The front shell of a robot's nodding head, 60 a year, painted white. Datum: nod axis; y back, z up.

- Support plate behind a seat at y = 14.25: M4 screws at x = ±28, z = 101 and 123.
- Neck ball: 54 radius, 49.5 half width. No gap may admit a finger at ±15 degrees.
- Visor: flush, 3.15 thick, about 168 wide, from z = 19 to 203.
- Ears at (±86, 4, 121), tilted 4 degrees: 90 mm caps with four snap hooks, 50 mm loudspeakers with 45 mm baskets.
- Rear shell: joint at y = 62, screws at (±76, 88) and (±72, 183).
- Face carrier: 2.9 mm tapping screws at x = ±22, z = 143 and 175. USB hub behind it: x = 0, z = 141 and 177.
- Four microphones under the crown, at y = 30.
- Knocks by hand.

One piece has to carry seats in five directions, with undercuts. Sintered PA12 does that without a tool, and sanding and paint give the finish.

The wall is 3 mm. Round the visor it thickens to 6 mm, so a rebate 3.3 mm deep still has 2.7 mm behind its 5 mm ledge. The rebate's outer edge ends in a 0.8 mm land, since a feather edge would chip.

A 4 mm bulkhead, 88 mm wide with ribs along its sides, bears on the support plate. It holds M4 inserts in 11 mm bosses and also carries the face and the hub, so those loads stay out of the skin.

The throat is the neck ball's own shape grown by 2.5 mm, so the gap is the same at every nod and too small for a finger. Each ear seat is 90.8 mm across, with slots for the hooks. Four 2 mm holes in the crown serve the microphones.

CAD program (build123d, mm):

```python
"""Head front. Here z counts from the floor: the brief's datum, the nod axis, runs along x at y = 0, z = 1362."""

import math
from functools import cache
from build123d import *

CUT = Mode.SUBTRACT
X, Y, Z = Vector(1, 0, 0), Vector(0, 1, 0), Vector(0, 0, 1)
BOTH = LEFT, RIGHT = 1, -1  # the robot faces -y; its left arm is at +x
FAR = 400


def pm(half):
    return -half, half


def grid(a, b, centre=(0, 0)):
    """The four corners of a hole pattern, a and b from its centre."""
    return [(centre[0] + i * a, centre[1] + j * b) for i in BOTH for j in BOTH]


NOD_Z = 1362  # level with the chin
HEAD_ROWS = [(1356, 20, -82, -44, 2.1), (1361, 41, -95, 0, 2.2), (1371, 54, -103, 46, 2.3), (1385, 66, -108, 68, 2.3), (1402, 78, -111, 86, 2.3),
             (1426, 89, -113, 103, 2.3), (1462, 99, -114, 115, 2.3), (1498, 103, -112, 119, 2.3), (1533, 99, -104, 113, 2.3), (1557, 89, -92, 100, 2.25),
             (1577, 69, -70, 79, 2.15), (1590, 46, -44, 54, 2.05), (1597, 25, -21, 31, 2), (1600, 6, -1, 11, 2)]
WALL = 3
SEAM = 0.4
LAND = 0.8  # a sintered edge ends in a land this wide where it would run out to a feather
NECK_R = 50
NECK_BALL_R = 54
THROAT_GAP = 2.5
HEAD_SEAM_Y = 62
VISOR_TOP, VISOR_BROW, VISOR_CHEEK, VISOR_JAW, VISOR_CHIN = 1565, (78, 1552), (81, 1470), (50, 1388), 1381
VISOR_BROW_R, VISOR_JAW_R, VISOR_LEDGE = 44, 38, 5
EAR_R = 45
EAR_AT = (86, 4, 1483)
EAR_TILT = 4
CLEAR = {2: 2.4, 2.5: 2.9, 3: 3.4, 4: 4.5, 5: 5.5, 6: 6.6, 8: 9}  # clearance holes
ELBOW_SERVO = (28.5, 11.25, 35.25, 34)
HOOK_TURNS = (45, 135, 225, 315)
EAR_BORE = 82
EAR_HOOK = (16, 2.4)
FRAME_Y = ELBOW_SERVO[0] / 2
FRAME_HALF = 38
FRAME_Z = (NOD_Z + 3, 1452, 1494)
FRAME_SCREWS = grid(28, 11, (0, 1474))
BULKHEAD_T, CARRIER_SCREWS = 4, grid(22, 16, (0, 1521))
HEAD_SCREWS = [(s * x, z) for s in BOTH for x, z in ((76, 1450), (72, 1545))]
FACE_AXIS_Y = -13
HEAD_HUB_Z = 1521
HEAD_HUB_HOLES = [(0, 18), (0, -18)]
HEAD_HUB_BOSS = 9
MICROPHONE_WAY_Z = 1562
SPEAKER, MICROPHONES, MICROPHONES_AT = (50, 45, 16), (60, 12, 4), (0, 30, 1586)


def eased(rows, count):
    """Rows at even steps, on curves that pass through the given ones without overshoot."""
    rows = [(*r, 0)[:6] for r in rows]
    steps = [math.hypot(b[0] - a[0], max(abs(v - u) for u, v in zip(a[1:4], b[1:4]))) for a, b in zip(rows, rows[1:])]
    rates = [[(v - u) / h for u, v in zip(a, b)] for a, b, h in zip(rows, rows[1:], steps)]
    slopes = [rates[0], *([2 * p * q / (p + q) if p * q > 0 else 0 for p, q in zip(a, b)] for a, b in zip(rates, rates[1:])), rates[-1]]
    out = []
    for i in range(count):
        s, k = i * sum(steps) / (count - 1), 0
        while k < len(steps) - 1 and s > steps[k]:
            s, k = s - steps[k], k + 1
        t, h = s / steps[k], steps[k]
        out.append([(1 + 2 * t) * (1 - t) ** 2 * a + t * (1 - t) ** 2 * h * p + t * t * (3 - 2 * t) * b + t * t * (t - 1) * h * q
                    for a, b, p, q in zip(rows[k], rows[k + 1], slopes[k], slopes[k + 1])])
    return out


def inset(rows, wall):
    """The rows moved in by wall, square to the surface."""
    out = []
    for k, (z, half, front, back, full, x) in enumerate(rows):
        a, b = rows[max(k - 1, 0)], rows[min(k + 1, len(rows) - 1)]
        leans = [way * (b[i] - a[i]) / (b[0] - a[0]) for i, way in ((1, 1), (2, -1), (3, 1))]
        rise = wall * math.sin(math.atan(sum(leans) / 3))
        side, fore, aft = [wall * math.hypot(1, lean) - rise * lean for lean in leans]
        out.append((z + rise, half - side, front + fore, back - aft, full, x))
    return out


def section(z, half, front, back, full, x):
    """One level of a sculpted body: eight cubic arcs that run into each other."""
    def spot(turn):
        c, s = math.sin(turn), math.cos(turn)
        r = (abs(c) ** full + abs(s) ** full) ** (-1 / full)
        return Vector(x + half * r * c, (front + back) / 2 + (back - front) / 2 * r * s, z)
    turns = [(k + 0.5) * math.pi / 4 for k in range(9)]
    handle = [(spot(t + 0.01) - spot(t - 0.01)) * 50 * 4 / 3 * math.tan(math.pi / 16) for t in turns]
    return Wire([Edge.make_bezier(spot(a), spot(a) + p, spot(b) - q, spot(b)) for a, b, p, q in zip(turns, turns[1:], handle, handle[1:])])


def body(rows, wall=0, count=26):
    """A smooth solid through rows; with wall, the room inside it."""
    levels = eased(rows, count)
    return Solid.make_loft([section(*r) for r in (inset(levels, wall) if wall else levels)])


def block(xs, ys, zs):
    (x0, x1), (y0, y1), (z0, z1) = sorted(xs), sorted(ys), sorted(zs)
    return Solid.make_box(x1 - x0, y1 - y0, z1 - z0, Plane((x0, y0, z0)))


def rod(start, way, d, length):
    return Solid.make_cylinder(d / 2, length, Plane(Vector(start), z_dir=way))


def drill(spots, way, d, depth):
    """Holes from each spot into the piece that is being built."""
    add([rod(spot, way, d, depth) for spot in spots], mode=CUT)


def level(spots, z, centre=(0, 0)):
    """Spots (x, y) at a height."""
    return [(centre[0] + x, centre[1] + y, z) for x, y in spots]


def upright(spots, y, centre=(0, 0)):
    """Spots (x, z) at a depth."""
    return [(centre[0] + x, y, centre[1] + z) for x, z in spots]


def at(origin, way=Z, x_dir=None):
    """The place whose z points along way."""
    return Plane(Vector(origin), x_dir=x_dir, z_dir=way).location


def front(y):
    """A sketch plane with x and z, at that y."""
    return Plane.XZ.offset(-y)


def slab(place, size, corner, z0, z1):
    """A rounded rectangle about the z of a place, from z0 to z1."""
    with BuildPart() as part:
        with BuildSketch(Plane(place).offset(z0)):
            RectangleRounded(size[0], size[1], corner)
        extrude(amount=z1 - z0)
    return part.part


def neck_ball(grow=0):
    """Round about the nod axis, and as wide as the neck."""
    with BuildPart() as part:
        with BuildSketch(Plane.XY.offset(NOD_Z)):
            Ellipse(NECK_R - 0.5 + grow, NECK_BALL_R + grow)
            split(bisect_by=Plane.XZ)
        revolve(axis=Axis((0, 0, NOD_Z), X))
    return part.part


def visor_outline(grow=0):
    """The visor from the front, (x, z)."""
    flip = lambda p: (-p[0], p[1])
    with BuildSketch() as outline:
        with BuildLine():
            ThreePointArc(flip(VISOR_BROW), (0, VISOR_TOP), VISOR_BROW)
            ThreePointArc(VISOR_BROW, VISOR_CHEEK, VISOR_JAW)
            ThreePointArc(VISOR_JAW, (0, VISOR_CHIN), flip(VISOR_JAW))
            ThreePointArc(flip(VISOR_JAW), flip(VISOR_CHEEK), flip(VISOR_BROW))
        make_face()
        fillet(outline.vertices().group_by(Axis.Y)[-1], VISOR_BROW_R)
        fillet(outline.vertices().group_by(Axis.Y)[0], VISOR_JAW_R)
        if grow:
            offset(amount=grow)
    return outline.sketch.face()


def visor_prism(grow=0):
    return Solid.extrude(front(-30) * visor_outline(grow), Y * -FAR / 2)


def visor_cone(skin, grow, count=48):
    """From the middle of the head through the line where the visor's outline meets a skin: it cuts the walls about square."""
    apex, line = Vector(0, FACE_AXIS_Y, (VISOR_TOP + VISOR_CHIN) / 2), (front(0) * visor_outline(grow)).outer_wire()
    rays = [min((hit for hit, _ in skin.find_intersection_points(Axis(line @ (k / count), -Y))), key=lambda p: p.Y) - apex for k in range(count)]
    turns = [k / count for k in range(count + 1)]
    return Solid.make_loft([Wire(Edge.make_spline([apex + ray * ahead / -ray.Y for ray in rays], periodic=True, parameters=turns)) for ahead in (15, 115)], ruled=True)


EAR_PLACES = [at((s * EAR_AT[0], *EAR_AT[1:]), Vector(s, 0, -math.tan(math.radians(EAR_TILT))), Y * s) for s in BOTH]  # z outward, y up
BULKHEAD_Y = FRAME_Y - BULKHEAD_T
HEAD_HUB_SEATS = upright(HEAD_HUB_HOLES, BULKHEAD_Y, (0, HEAD_HUB_Z))
MICROPHONE_PORTS = [(x, 0) for x in (-24, -8, 8, 24)]


@cache
def head_shell():
    mic_x, mic_y, mic_z = MICROPHONES_AT
    with BuildPart() as room:
        add(body(HEAD_ROWS, WALL))
        add(visor_cone(body(HEAD_ROWS, WALL), VISOR_LEDGE) - body(HEAD_ROWS, 2 * WALL), mode=CUT)
        add([p * rod((0, 0, -WALL), Z, 2 * (EAR_R + WALL), 40) for p in EAR_PLACES], mode=CUT)
        add(block(pm(FRAME_HALF + 6), (BULKHEAD_Y, FRAME_Y), (FRAME_Z[1], 1700)), mode=CUT)
        add([block((s * (FRAME_HALF + 3), s * (FRAME_HALF + 6)), (BULKHEAD_Y - 16, BULKHEAD_Y), (FRAME_Z[1], 1700)) for s in BOTH], mode=CUT)
        drill(upright(FRAME_SCREWS, FRAME_Y), -Y, 11, 12)
        drill(HEAD_HUB_SEATS, Y, 8, HEAD_HUB_BOSS)
        add([block((x - math.copysign(6, x), math.copysign(FAR, x)), (HEAD_SEAM_Y - 12, HEAD_SEAM_Y + 25), (z - 6, z + 6)) for x, z in HEAD_SCREWS], mode=CUT)
        add(slab(Pos(mic_x, mic_y), MICROPHONES, 2, mic_z, 1700), mode=CUT)
    with BuildPart() as part:
        add(body(HEAD_ROWS))
        add(room.part, mode=CUT)
        add(neck_ball(THROAT_GAP), mode=CUT)
    return part.part


@cache
def make_head_front():
    with BuildPart() as part:
        add(head_shell() & block(pm(FAR), (-FAR, HEAD_SEAM_Y), (0, 2000)))
        ledge = body(HEAD_ROWS, WALL + 0.3)
        add(visor_prism(SEAM) - ledge, mode=CUT)
        add(visor_cone(body(HEAD_ROWS, LAND), SEAM) - ledge, mode=CUT)
        add(visor_cone(ledge, -VISOR_LEDGE), mode=CUT)
        add([p * rod((0, 0, 0), Z, 2 * (EAR_R + SEAM), 40) for p in EAR_PLACES] + [p * rod((0, 0, 0), -Z, SPEAKER[1] + 0.6, 5) for p in EAR_PLACES], mode=CUT)
        slot = block((EAR_BORE / 2 - EAR_HOOK[1] - 2.5, EAR_R), pm(EAR_HOOK[0] / 2 + 0.5), (-5, 0)) & rod((0, 0, 0), -Z, EAR_BORE, 5)
        add([p * Rot(0, 0, turn) * slot for p in EAR_PLACES for turn in HOOK_TURNS], mode=CUT)  # for the ear caps' hooks
        drill(upright(FRAME_SCREWS, FRAME_Y), -Y, 5, 10)  # for inserts
        drill(upright(CARRIER_SCREWS, FRAME_Y), -Y, CLEAR[3], BULKHEAD_T)
        drill([(0, FRAME_Y, MICROPHONE_WAY_Z)], -Y, 14, BULKHEAD_T)
        drill(HEAD_HUB_SEATS, Y, 2.3, HEAD_HUB_BOSS)
        drill(upright(HEAD_SCREWS, HEAD_SEAM_Y), -Y, 2.3, 10)
        drill(level(MICROPHONE_PORTS, MICROPHONES_AT[2], MICROPHONES_AT), Z, 2, 20)
    return part.part


result = make_head_front()
```
